Each of the two drive wheels of an indoor serving robot hangs on a sprung trailing arm. Please design the bracket that holds the arm's pivot pin; we need 1,200 a year.

Datum: the top of the base plate (aluminium, 6.35 mm), under the pin's middle.

- The pin is 10 mm, lies across the robot and is 34.15 mm up.
- The arm straddles the bracket. Its bush flanges stand 59.9 mm apart, and its web passes 50 mm above the pin. It swings 5 degrees each way.
- The plate ends at an opening 19 mm ahead of the pin; 40 mm are free behind it.

When the robot is pushed over onto this wheel, the arm lifts the bracket with 170 N and tilts it sideways with 25 N m. Under way it twists the bracket about the vertical with up to 12 N m. After a repair the wheel must come back in track without measuring. The floor is mopped daily.

The pin needs two supports as far apart as the arm allows, joined by a foot: a U. I bend it from 3.04 mm S235 sheet, 59 mm wide outside, which leaves about 0.45 mm to each bush flange. Zinc plating deals with the mop water.

The tilting moment pulls one ear up with 25 / 0.056 = 450 N, plus 85 N of lift. Two M6 screws sit 12 mm either side of the middle, 16 mm from the ear. That bends the foot with 8.6 N m. Across the screw hole 25.4 mm of width remain, so the stress is about 220 MPa, just under the 235 MPa yield, in a case that seldom comes.

Screws in clearance holes would let the wheel toe in or out. Two 4 mm dowel holes, 19 mm apart fore and aft, fix the direction: 12 N m puts about 630 N on each dowel.

The foot is 32 mm long and stops 3 mm short of the opening. Bending can't hold two bores in line, so the ears are drilled and reamed together afterwards.

CAD program (CadQuery, mm):

```python
"""Pivot bracket."""

import cadquery as cq

THICK = 3.04
PLATE = 6.35
BEND_R = 3.5
M6 = 6.6
BASE_Z = 23
BASE_TOP = BASE_Z + PLATE
WHEEL_D = 127
AXLE_Z = WHEEL_D / 2
PIVOT_D = 10
PIVOT_W = 59
PIVOT_L = 32
PIVOT_EAR = 13
PIVOT_PITCH = 24
DOWEL_D = 4
DOWEL_PITCH = 19


def channel(width, height, radius):
    """A block along y with its two bottom edges rounded, standing on z = 0."""
    return (
        cq.Workplane("XY")
        .box(width, PIVOT_L, height, centered=(True, True, False))
        .edges("|Y and <Z")
        .fillet(radius)
    )


PIVOT_Z = AXLE_Z - BASE_TOP
PIVOT_H = PIVOT_Z + PIVOT_EAR
PIVOT_DOWEL_AT = [(0, s * DOWEL_PITCH / 2) for s in (-1, 1)]

inside = channel(PIVOT_W - 2 * THICK, PIVOT_H, BEND_R).translate((0, 0, THICK))

bracket = (
    channel(PIVOT_W, PIVOT_H, BEND_R + THICK)
    .cut(inside)
    .edges("|X and >Z")
    .fillet(PIVOT_EAR)
    .faces("<Z")
    .workplane(origin=(0, 0, 0))
    .pushPoints([(s * PIVOT_PITCH / 2, 0) for s in (-1, 1)])
    .hole(M6)
    .faces("<Z")
    .workplane(origin=(0, 0, 0))
    .pushPoints(PIVOT_DOWEL_AT)
    .hole(DOWEL_D)
    .faces(">X")
    .workplane(origin=(0, 0, PIVOT_Z))
    .hole(PIVOT_D)
)

result = bracket
```
